Three servo motors drive a robot's wrist from the back of its forearm, and this part holds them in a row and encloses their gears in oil. From the forearm's rear face, z = 0, the motors seat at z = 74, on axes at y = -168, 0 and 168 mm. Each seat takes a 130 mm spigot and four M10 screws on a 165 mm circle, which go in 16 mm; the middle motor stands on a spacer with the same pattern. Inside, wheels 222 mm across turn on the middle axis, on shafts borne by the forearm, and pinions 126 mm across on the outer ones, all with teeth no farther out than z = 54. The forearm offers M10 threads at (±130, 0) and (±101, ±120), and 12 mm pins at (116, 60) and (-116, -60). A motor weighs 24 kg and gives 61 N m at peak. The arm turns every way up. 200 a year.

The gears need accurate centres, and the motors need a stiff, oil-tight seat. One bowl-shaped casting does both, in A356 because it rides on the arm; at 200 a year a sand mould pays.

The outline follows the gears: a large circle in the middle, smaller ones at the ends, joined by tangents. The pocket clears every tooth tip by at least 4 mm, draft included. Its floor is 18 mm thick, so the motors' screws hold in 1.6 diameters of aluminium and end 2 mm short of the pocket, and it lies 2 mm beyond the teeth. Screws that went in over 20 mm would strike a wheel.

The three 130 mm seats are honed after milling: the outer ones, placed by the two pins, set the pinions' centres to the wheels, and the middle one lines its motor up with the shaft that it drives. The walls are 28 mm or more at the open face, so six long M10 screws can pass through them from the motor side and clamp the case to the forearm. Two reamed holes fit the pins. No groove is cut for a ring, so the open face and the motors' seats get flange sealant, and the motors' screws get thread locker, because eight of their twelve holes open into the oil.

Two cone-seated plugs, on opposite sides of the middle motor, fill the oil, but as drains they would leave much of it behind: with the row upright the lower one lies some 190 mm above the pocket's end, and with the motors down their bores stay full. So a third M8 cone-seated port lies in the end wall at x = 0, y = 271, z = 30, with a 6 mm hole through to the pocket; the oil drains there with that end down, while the upper plug's hole lets air in.

The model, in CadQuery:

```python
"""Gear case."""

import math
import cadquery as cq

STOCK = 3  # on the machined faces of castings
DRAFT = 2
LEAD = 0.8  # lead-in chamfers
PITCH = {8: 1.25, 10: 1.5}
CLEAR = {10: 11}
MOTOR_SPIGOT, MOTOR_PCD, MOTOR_SCREW = 130, 165, 10  # IEC 60072 flange F165
MOTOR_PITCH = 168
CASE_DEPTH = 74
CASE_FLOOR = 18
CASE_SCREWS, CASE_PINS = [(s * x, y) for s in (-1, 1) for x, y in ((130, 0), (101, 120), (101, -120))], [(116, 60), (-116, -60)]
CASE_PIN = (12, 30)  # one pin is flat-sided
MOTOR_FACES = [(0, k * MOTOR_PITCH) for k in (-1, 0, 1)]
CASE_PLUGS = [(s * 97, s * 45) for s in (-1, 1)]
CASE_DRAIN = (0, 267, 30)  # its seat lies 4 under the end wall's face


def polar(r, angle):
    return r * math.cos(math.radians(angle)), r * math.sin(math.radians(angle))


def cone_rise(small, large):
    return (large - small) / 2 / math.tan(math.radians(59))


def turned(*profile):
    """A revolve about Z through (diameter, z)."""
    return cq.Workplane("XZ").polyline([(d / 2, z) for d, z in profile]).close().revolve(360, (0, 0), (0, 1))


def thread_profile(m, grip):
    """The profile of a tapped hole for a screw that goes in by grip."""
    pitch = PITCH[m]
    thread = math.ceil(grip + 2 * pitch)
    depth = thread + math.ceil(2.5 * pitch)
    core = round(m - pitch, 1)
    return [(m, 0), (m, -thread), (core, -thread), (core, -depth), (0, -depth - cone_rise(0, core))]


def tapped(m, grip):
    return turned((0, 0), *thread_profile(m, grip))


def cone_port(m, grip, face, sunk=6):
    """A tapped hole under a cone seat that a drill's point leaves."""
    rise = cone_rise(m, face)
    return turned((0, rise + sunk), (face, rise + sunk), (face, rise), *thread_profile(m, grip))


def placed(tool, points, z):
    return cq.Workplane("XY", origin=(0, 0, z)).pushPoints(points).eachpoint(lambda at: tool.val().moved(at), True)


def hull(end, middle):
    """The outline round three circles of these radii that stand in a row along y."""
    c = (middle - end) / MOTOR_PITCH
    s = math.sqrt(1 - c * c)
    mx, my = middle * s, middle * c
    ex, ey = end * s, MOTOR_PITCH + end * c
    tip = MOTOR_PITCH + end
    return (
        cq.Workplane("XY")
        .moveTo(mx, -my)
        .threePointArc((middle, 0), (mx, my))
        .lineTo(ex, ey)
        .threePointArc((0, tip), (-ex, ey))
        .lineTo(-mx, my)
        .threePointArc((-middle, 0), (-mx, -my))
        .lineTo(-ex, -ey)
        .threePointArc((0, -tip), (ex, -ey))
        .close()
    )


# The casting's outlines are drawn STOCK below the machined joint face
inset = STOCK * math.tan(math.radians(DRAFT))
skin = hull(104 - inset, 146 - inset).extrude(CASE_DEPTH, taper=DRAFT)
room = (
    hull(71 - inset, 118 - inset)
    .extrude(CASE_DEPTH - CASE_FLOOR, taper=DRAFT)
    .faces(">Z")
    .edges()
    .fillet(4)
)
case = skin.cut(room)

# Motor spigot bores with their lead-ins, and clearance holes for the case screws
case = (
    case.faces(">Z")
    .workplane(origin=(0, 0, CASE_DEPTH))
    .pushPoints(MOTOR_FACES)
    .cskHole(MOTOR_SPIGOT, MOTOR_SPIGOT + 2 * LEAD, 90)
)
case = (
    case.faces(">Z")
    .workplane(origin=(0, 0, CASE_DEPTH))
    .pushPoints(CASE_SCREWS)
    .hole(CLEAR[10])
)

# 22 taps the floor right through; the motors' screws go in only 16
motor_screws = [
    (x + dx, y + dy)
    for x, y in MOTOR_FACES
    for dx, dy in (polar(MOTOR_PCD / 2, 45 + 90 * k) for k in range(4))
]
case = case.cut(placed(tapped(MOTOR_SCREW, 22), motor_screws, CASE_DEPTH))

# Reamed pin holes in the joint face
pin, pilot = CASE_PIN[0], CASE_PIN[0] - 0.2
pin_hole = turned((0, 0), (pin, 0), (pin, 16), (pilot, 16), (0, 16 + cone_rise(0, pilot)))
case = case.cut(placed(pin_hole, CASE_PINS, 0))

# Plugs
case = case.cut(placed(cone_port(8, CASE_FLOOR, 13), CASE_PLUGS, CASE_DEPTH - 3))

# Drain
drain = cone_port(8, 8, 13).rotate((0, 0, 0), (1, 0, 0), -90).translate(CASE_DRAIN)
case = case.cut(drain)
case = case.cut(cq.Workplane("XZ", origin=CASE_DRAIN).circle(6 / 2).extrude(32))  # the 6 hole runs through to the pocket's end

result = case
```
